- Holds a lens, a filter wheel's motor and its home sensor in line between a flash lamp and a monochromator's entrance slit.
- Datum: on the deck below the slit; x toward the lamp, z up. The light runs at z = 30.
- Lamp: front face at x = 56, arc at x = 64.
- Lens: plano-convex, 12.7 mm, f = 16 mm. It images the arc on the slit at equal size. The cone may open to 11° in all, or it overfills the next mirror.
- Wheel: 70 mm in diameter, x = 9 to 12, axis at z = 56.
- Motor: 35 mm square, 34 long, face at x = 21, 22 mm pilot, M3 at 26 mm pitch, 170 g.
- Sensor: fork 13.5 × 7 × 9 mm over the wheel's top, screws 20 mm apart along x, flange underside at z = 96.
- Deck holes for M3: (28, -13) and (48, 13).
- Monochromator: ends at x = 7, 48 mm high.
- 800 a year.

Lens, motor and sensor all have to agree with one light path, so a single block of 6061 carries them and no joints add error. It is milled from both ends and the top, drilled and tapped from below for the deck screws, and anodised black against stray light.

With f = 16 mm, an image of equal size needs 32 mm on each side of the lens. The lens's flat face therefore rests on a step at x = 34, which puts the glass about midway between arc and slit. Its bore is 12.8 mm, with 0.05 mm all round for cement.

From the step to the lamp runs a 5.6 mm hole. Its end at the lens is 30 mm from the arc and limits the cone to 2 × atan(2.8 / 30) = 10.7°.

The lower body is 38 mm high, 0.5 mm below the motor. Above it rises a 5 mm wall with the motor's pilot hole. An arm at the top reaches over the wheel, 1 mm clear of its rim, and has a slot for the sensor's fork.

The model, in CadQuery:

```python
"""Source block."""

import cadquery as cq

DECK_T = 5
SENSOR_HOLES = [(-10, 0), (10, 0)]
MOTOR_HOLES = [(x, y) for x in (-13, 13) for y in (-13, 13)]  # NEMA 14
BEAM_H = 30
LENS_X, LAMP_X, WHEEL_X, WHEEL_MOTOR_X = 32, 56, 9, 21
FILTER_R = 26
WHEEL_T = 3
SOURCE_H = 96
SENSOR_SLOT = (14, 13, 9.5)
SOURCE_SCREWS = [(28, -13), (48, 13)]


x, wheel = WHEEL_MOTOR_X, WHEEL_X + WHEEL_T / 2

source = (
    cq.Workplane("XZ")
    .polyline([(x - DECK_T, 0), (LAMP_X, 0), (LAMP_X, BEAM_H + 8), (x, BEAM_H + 8), (x, SOURCE_H - 10), (x + 4, SOURCE_H - 10), (x + 4, SOURCE_H),
               (-5, SOURCE_H), (-5, SOURCE_H - 4), (x - DECK_T, SOURCE_H - 4)])
    .close()
    .extrude(38 / 2, both=True)
)

beam = cq.Workplane("YZ", origin=(0, 0, BEAM_H))
source = source.cut(beam.circle(12.8 / 2).extrude(LENS_X + 2))
source = source.cut(beam.circle(5.6 / 2).extrude(LAMP_X))  # the aperture: a cone of 10.7 degrees from the arc

motor = cq.Workplane("YZ", origin=(0, 0, BEAM_H + FILTER_R))
source = source.cut(motor.circle(22.2 / 2).extrude(x))
source = source.cut(motor.pushPoints(MOTOR_HOLES).circle(3.4 / 2).extrude(x))

sensor = cq.Workplane("XY", origin=(wheel, 0, SOURCE_H))
source = source.cut(
    sensor.rect(SENSOR_SLOT[0], SENSOR_SLOT[1]).extrude(-SENSOR_SLOT[2]).edges("|Z").fillet(1.5)
)
source = source.cut(sensor.pushPoints(SENSOR_HOLES).circle(3 / 2).extrude(-8))

source = source.cut(cq.Workplane("XY").pushPoints(SOURCE_SCREWS).circle(3 / 2).extrude(10))

result = source
```
